An exoskeleton's hip needs fixed ends of travel, which also serve as its reference when it starts up. A pin in the moving thigh must meet a part on the fixed back.

Datum: hip axis, angles from straight forward, positive upward.

- Pin: 10 mm across, 33 mm from the axis; at −95 degrees with the thigh 5 degrees back, at 40 degrees with it 130 degrees forward
- The pin's full diameter begins 1.5 mm from the fixed plate's face
- Fixed plate and thigh are 6 mm apart
- Motor screws through the fixed plate: M4 on an 85 mm circle, eight, the first at 67.5 degrees; button heads 2.2 mm high
- Motor output, 40 mm across, turns in the middle
- Stay within 52 mm of the axis
- Worst load: the motor's 38 N m, driven into either end
- Four a year, right and left alike

The motor's 38 N m at 33 mm puts 1,150 N on the pin. That calls for metal, and a flat profile suits laser-cut 6061 aluminium.

Thickness is bounded on both sides. Under 2.2 mm screw heads in a 6 mm gap, 3 mm leaves 0.8 mm to the moving thigh. The pin then bears at full diameter over 1.5 mm: 1,150/(10 × 1.5) = 77 MPa, well below the alloy's yield.

The piece is a ring, 98 mm outside and 49 mm inside, with the whole sector that the pin sweeps cut out of it. Both ends are hollowed to fit the pin, so it meets a seat and not an edge. Five of the motor's own screws hold the ring and need no further holes in the plate. Being flat, it turns over for the other hip.

The model, in FreeCAD:

```python
"""Hip stop."""

import math

import FreeCAD as App
import Part
from FreeCAD import Vector

HIP_MOST = 130
HIP_LEAST = -5
SECTOR = 3
CLEAR = {3: 3.4, 3.5: 3.9, 4: 4.5, 5: 5.5, 10: 10.5}
HIP = dict(d=98, circle=85, screw=4)
HIP_STOP_R = 33
HIP_STOP_D = 10
HIP_STOP_BORE = 49


def turned(point, angle):
    c, s = math.cos(math.radians(angle)), math.sin(math.radians(angle))
    return Vector(point[0] * c - point[1] * s, point[0] * s + point[1] * c, 0)


def ring(d, count, start=0):
    return [turned((d / 2, 0), start + k * 360 / count) for k in range(count)]


HIP_CASE_SCREWS = ring(HIP["circle"], 8, 67.5)  # the first five also hold the stop sector


def slab(edges, depth):
    return Part.Face(Part.Wire(edges)).extrude(Vector(0, 0, depth))


def stop_slot(r, angles, d, play, depth):
    """A stop pin runs free in it, and meets its ends at those angles."""
    short = math.degrees((play / 2 - 0.02) / r)
    start, middle, end = angles[0] + short, sum(angles) / 2, angles[1] - short
    w = (d + play) / 2
    arcs = [
        [turned((r + w, 0), a) for a in (start, middle, end)],
        [turned(p, end) for p in ((r + w, 0), (r, w), (r - w, 0))],
        [turned((r - w, 0), a) for a in (end, middle, start)],
        [turned(p, start) for p in ((r - w, 0), (r, -w), (r + w, 0))],
    ]
    return slab([Part.Arc(*points).toShape() for points in arcs], depth)


O = Vector(0, 0, 0)


def make_hip_stop():
    """Under the actuator's screws, between side plate and thigh."""
    swing = (HIP_LEAST, (HIP_LEAST + HIP_MOST) / 2, HIP_MOST)
    disc = Part.makeCylinder(HIP["d"] / 2, SECTOR)
    bore = Part.makeCylinder(HIP_STOP_BORE / 2, SECTOR)
    wedge = Part.makePolygon([O, *(turned((0, -HIP["d"]), a) for a in swing), O])
    p = disc.cut(bore).cut(slab(wedge.Edges, SECTOR))
    p = p.cut(stop_slot(HIP_STOP_R, (HIP_LEAST - 90, HIP_MOST - 90), HIP_STOP_D, 0.4, SECTOR))
    for point in HIP_CASE_SCREWS[:5]:
        p = p.cut(Part.makeCylinder(CLEAR[HIP["screw"]] / 2, SECTOR, point))
    return p


result = make_hip_stop()
Part.show(result)
```
